This part carries an action camera on top of a drone, by the camera's own hinge.

Datum: the underside of the 3.5 mm frame plate, below the hinge; x runs aft. The plate has a window 12.8 mm long and 18 mm wide, with corners of 1.3 mm radius, centred there, and 2.2 mm holes at (-11.4, ±9.5) and (11, ±9.5), sunk on top for M2 heads. The hinge axis runs crosswise at 9.4 mm up. The camera brings two 3 mm fingers with a 3.1 mm space between them. An M5x16 button-head bolt (head 9.5 mm) and a nut 8 mm across flats come with the drone.

A second camera's lower edge comes to x -15.9. Its lead, with a plug 5 x 2.7 mm, runs aft under the plate and needs guiding. A post of 5 mm diameter stands under the plate at x 16.6, on the middle line.

Load: 160 g at 5 g, so 8 N down. The angle is set by hand. 1,500 a year, in rigid filament if printed.

Two fingers need three ears. The middle one is 3 mm thick, the gaps are 3.1 mm, and the outer ears are 4.2 mm, for 17.6 mm in all, which passes the window with 0.2 mm a side. At its rounded corners, chamfers of 0.4 mm on the ears would touch, so they are 0.8 mm, which leaves 0.16 mm there, and a rim of 0.55 mm round the pocket for the bolt's head. The gaps run down to the base, so the ears are long enough to bend when the bolt clamps them.

One outer ear has a hexagonal pocket with crush ribs at 7.8 mm, which hold the nut while the bolt is out. The other has a round pocket for the head.

The base is 3 mm thick and lies under the plate, 0.3 mm clear of the post. The 8 N hangs on four M2 screws, with their nuts in cups below: 2 N each if it acts at the hinge, about 5.5 N on each of the front two if the camera's centre stands 20 mm ahead. The second camera clears the front cups by 1.1 mm. A notch in front gives its lead room to turn aft, and an eye of 6 x 3.4 mm passes the plug.

This shape suits printing, in PETG, ears up, with supports under the base. The layers then lie across the ears, so a hard sideways knock may snap one.

CAD program (CadQuery, mm):

```python
"""Action mount."""

import math
import cadquery as cq

FOAM_T = 5
BOTTOM_T = 2
BAY_H = 23
BAY_Z = FOAM_T + BOTTOM_T
PLATE_Z = BAY_Z + BAY_H
M2_HOLE = 2.2
HINGE_X, HINGE_Z, EAR_R, EARS_W, EAR_T, EAR_GAP = -51.6, 39.4, 6.2, 17.6, 3, 3.1
HINGE_BASE_T, HINGE_POCKET, EAR_BREAK = 3, 2.5, 0.8  # the ears' chamfers clear the window's rounded corners
NUT_POCKET_AF, NUT_RIB_AF, NUT_RIB_D = 8.2, 7.8, 1  # crush ribs keep the M5 nut in when the bolt is out
EYE_W, EYE_H, EYE_L, EYE_WALL = 6, 3.4, 4, 1.2  # under the base, for the camera's lead; its plug passes
HINGE_HOLES = [(x, s * 9.5) for x in (-63, -40.6) for s in (-1, 1)]


def hexagon(across_flats, rotation=0):
    """Corners of a hexagon, the first one at the given angle from +x."""
    r = across_flats / 2 / math.cos(math.pi / 6)
    angles = [math.radians(rotation + 60 * i) for i in range(6)]
    return [(r * math.cos(a), r * math.sin(a)) for a in angles]


def make_action_mount():
    """Origin on the plate's underside, below the hinge."""
    axis_z = HINGE_Z - PLATE_Z
    holes = [(x - HINGE_X, y) for x, y in HINGE_HOLES]

    mount = (
        cq.Workplane("XZ")
        .moveTo(-EAR_R, 0)
        .lineTo(-EAR_R, axis_z)
        .threePointArc((0, axis_z + EAR_R), (EAR_R, axis_z))
        .lineTo(EAR_R, 0)
        .close()
        .extrude(EARS_W / 2, both=True)
        .faces("|Y")
        .edges("not <Z")
        .chamfer(EAR_BREAK)
    )
    gaps = (  # down to the base, so that the ears are long enough to bend
        cq.Workplane("XY")
        .pushPoints([(0, s * (EAR_T + EAR_GAP) / 2) for s in (-1, 1)])
        .box(3 * EAR_R, EAR_GAP, 3 * EAR_R, centered=(True, True, False))
    )
    mount = mount.cut(gaps)

    ribs = (
        cq.Workplane("XZ", origin=(0, -EARS_W / 2, axis_z))
        .polarArray((NUT_RIB_AF + NUT_RIB_D) / 2, 0, 360, 6)
        .circle(NUT_RIB_D / 2)
        .extrude(-HINGE_POCKET)
    )
    nut_pocket = (
        cq.Workplane("XZ", origin=(0, -EARS_W / 2, axis_z))
        .polyline(hexagon(NUT_POCKET_AF, rotation=30))
        .close()
        .extrude(-HINGE_POCKET)
        .cut(ribs)
    )
    mount = (
        mount.cut(nut_pocket)
        .copyWorkplane(cq.Workplane("ZX", origin=(0, EARS_W / 2, axis_z)))
        .cboreHole(2 * 2.65, 2 * 4.85, HINGE_POCKET)
    )

    lead_notch = (  # room for the second camera's lead to turn aft
        cq.Workplane("XY")
        .center(holes[0][0] - 5, 0)
        .rect(9, 12)
        .extrude(-HINGE_BASE_T)
        .edges("|Z")
        .fillet(2)
    )
    base = (
        cq.Workplane("XY")
        .rect(2 * holes[-1][0] + 5.6, 2 * holes[-1][1] + 6)
        .extrude(-HINGE_BASE_T)
        .edges("|Z")
        .fillet(3)
        .cut(lead_notch)
    )

    eye_z = -HINGE_BASE_T - EYE_H / 2
    eye_opening = (
        cq.Workplane("YZ", origin=(0, 0, eye_z))
        .rect(EYE_W, EYE_H)
        .extrude(EYE_L / 2, both=True)
        .edges("|X")
        .fillet(0.5)
    )
    eye = (
        cq.Workplane("YZ", origin=(0, 0, eye_z))
        .rect(EYE_W + 2 * EYE_WALL, EYE_H + 2 * EYE_WALL)
        .extrude(EYE_L / 2, both=True)
        .edges("|X")
        .fillet(EYE_WALL)
        .cut(eye_opening)
    )
    mount = mount.union(base).union(eye)

    for (x, y), high in zip(holes, (2.2, 2.2, 3.4, 3.4)):  # cups that hold the nuts
        mount = mount.union(
            cq.Workplane("XY", origin=(x, y, 0)).circle(3.4).extrude(-HINGE_BASE_T - high)
        )
    for x, y in holes:
        mount = mount.cut(
            cq.Workplane("XY", origin=(x, y, -HINGE_BASE_T))
            .polyline(hexagon(2 * 2.05))
            .close()
            .extrude(-3.5)
        )
    return (
        mount.copyWorkplane(cq.Workplane("XY"))
        .pushPoints(holes)
        .hole(M2_HOLE)
    )


result = make_action_mount()
```
